A tension spring pulls a steering lever to one side, and its hooks lie round two upright posts. Something has to hold each hook up at its working height, or the spring sags onto the lever and scrapes.

Measure from the face that the post is screwed to. The post is a shoulder screw: 12 mm in diameter, 30 mm tall, with an 18 mm head above. The hook is of 4.5 mm wire, with its middle 22 mm up, and lies against the post. The smaller of the two faces is 20 mm across. The hook turns round the post by up to 82° when the steering swings, dry and without grease. The spring's pull, up to 630 N, goes straight into the post; only part of the spring's weight rests on your piece. Two per machine, 800 a year.

This is a spacer that carries almost nothing but is rubbed at every swing. Acetal slides on steel without grease, and comes as round rod, so the part is sawn to length and drilled; its outside stays as supplied.

The rod is 20 mm, equal to the smaller seat. The wire lies between 6 and 10.5 mm from the post's centre, so a ring out to 10 mm lies under nearly all of it.

The wire's underside is at 22 - 2.25 = 19.75 mm. A height of 19 mm leaves 0.75 mm, so the hook sinks no further than that before it rests on the sleeve. The 12.2 mm bore drops freely over the post, and the sleeve may turn with the hook.

CAD program (CadQuery, mm):

```python
"""Hook sleeve. Keeps the steering spring's hook up on its post."""

import cadquery as cq

HOOK_SLEEVE = (12.2, 20, 19)


def make_ring(bore, d, height):
    return cq.Workplane("XY").circle(d / 2).circle(bore / 2).extrude(height)


result = make_ring(*HOOK_SLEEVE)
```
